- Purpose: leads a frontal push on a robot's soft bumper pad into its chassis bridge, past the thin outer shell.
- Datum: floor under the swivel axis; the front is −y, z is up.
- Pad: two sleeves, 6 mm outside, push rearward at x = ±92, z = 144. Their ends lie at y = −247, and M4 screws run through them.
- Bridge: flat top at z = 128, front edge at y = −45, with M5 threads at x = ±73 and ±107, y = −28.
- Spacers, 7 mm across flats, rise from the bridge at x = ±90, y = −28.
- Cables rise within x = ±55, between y = −200 and −45.
- At the front, the shell leaves x = ±104 free above z = 150.
- Load: 1,160 N, the drive's peak push against a wall.
- Environment: dry, indoors. 100 a year.

The push arrives 200 mm ahead of the bridge and above its top, so the piece is a flat U with a flange bent up at its front. Laser-cut and bent 5052 sheet does this without tools.

The load acts 13.5 mm above the plate's middle: 1,160 × 13.5 = 15.7 N m. Each 5 mm arm is 56 wide and keeps 35 beside its holes. Together they see 15.7 N m / 292 mm³ = 54 MPa as long as they are straight. But the moment bends them up, and the lever grows. Taken as 56 wide from the screws to the flange's face, 219 mm, they have 1,167 mm⁴ together, and the lever becomes 13.5 / cos(219 × √(1,160 / (70,000 × 1,167))) = 19.9 mm. That makes 23.1 N m and 79 MPa, under half of the yield strength of 193. In 4 mm sheet the lever would grow from 14 to 34.6 mm, and the arms would see 40.1 N m / 187 mm³ = 214 MPa and give way under the peak push.

The M5 screws pass through this sheet and the bridge's 3 mm, so the bridge's designer is asked for screws 12 mm long.

The arms run from x = 62 to 118 and leave the cables their way up. The flange is 202 wide, inside the shell's 208, and its face stands at y = −247, where the sleeves end.

Two M4 threads are tapped in it for the pad's screws. They lie close to the bend and are drilled and tapped after bending, or they would be pulled oval. Their mouths stay within the sleeves' 4.3 mm bore, so that each sleeve's whole end bears on the sheet, 13.8 mm². With 1 N m on its screw, which clamps with some 1,250 N, and half the push, a sleeve presses with 133 MPa, which the sheet bears. Pressed-in nuts would need 5.4 mm holes, which leave the 6 mm sleeves a rim only 0.3 wide, 5.4 mm² each: at 340 MPa they would sink in. Two 10 mm holes let the spacers through.

The model, in CadQuery:

```python
"""Bumper frame. It leads a push on the brow, the soft bumper pad, straight into the bridge."""

import cadquery as cq

SIDES = (-1, 1)


def mirrored(*spots):
    """Each spot on the left and on the right."""
    return [(side * x, *rest) for x, *rest in spots for side in SIDES]


CLEAR = {3: 3.4, 4: 4.5, 5: 5.5, 6: 6.6, 8: 9.0}
BRIDGE_TOP = 128
BUMPER_T, BUMPER_ARM, BUMPER_SCREWS = 5, (62, 118), mirrored((73, -28), (107, -28))  # the frame behind the brow: its arms' inner and outer edge
SHELL_SCREWS = mirrored((90, -28))
BROW_SCREWS = mirrored((92, 144))
BROW_SEAT_Y = -272
BROW_SLEEVE = (4.3, 6, 25)
BUMPER_Y = BROW_SEAT_Y + BROW_SLEEVE[2]

t, (inner, outer), (screw_x, screw_z) = BUMPER_T, BUMPER_ARM, BROW_SCREWS[1]
front, rear, half = BUMPER_Y + 2 * t, BUMPER_SCREWS[0][1] + 14, screw_x + 9
top = screw_z + 8

# the gap between the arms
gap = (
    cq.Workplane("XY", origin=(0, rear, BRIDGE_TOP))
    .rect(2 * inner, 2 * (rear - front - 30))
    .extrude(t)
    .edges("|Z and <Y")
    .fillet(12)
)

plate = (
    cq.Workplane("XY", origin=(0, 0, BRIDGE_TOP))
    .polyline([(-half, front), (half, front), (outer, front + 30), (outer, rear), (-outer, rear), (-outer, front + 30)])
    .close()
    .extrude(t)
    .edges("|Z")
    .filter(lambda e: abs(e.Center().y - (front + 30)) < 0.1)
    .fillet(10)
    .cut(gap)
    .edges("|Z and >Y")
    .fillet(4)
)

# the flange behind the brow, bent up from the plate's front edge
flange = (
    cq.Workplane("YZ")
    .moveTo(front + t, BRIDGE_TOP)
    .lineTo(front, BRIDGE_TOP)
    .tangentArcPoint((BUMPER_Y, BRIDGE_TOP + 2 * t), relative=False)
    .lineTo(BUMPER_Y, top)
    .lineTo(BUMPER_Y + t, top)
    .lineTo(BUMPER_Y + t, BRIDGE_TOP + 2 * t)
    .tangentArcPoint((front, BRIDGE_TOP + t), relative=False)
    .lineTo(front + t, BRIDGE_TOP + t)
    .close()
    .extrude(half, both=True)
)

frame = (
    plate.union(flange)
    .copyWorkplane(cq.Workplane("XZ", origin=(0, BUMPER_Y, 0)))
    .pushPoints(BROW_SCREWS)
    .hole(4, t)  # the sleeves' whole ends bear round these threads
    .copyWorkplane(cq.Workplane("XY", origin=(0, 0, BRIDGE_TOP + t)))
    .pushPoints(BUMPER_SCREWS)
    .hole(CLEAR[5], t)
    .copyWorkplane(cq.Workplane("XY", origin=(0, 0, BRIDGE_TOP + t)))
    .pushPoints(SHELL_SCREWS)
    .hole(10, t)
)

result = frame
```
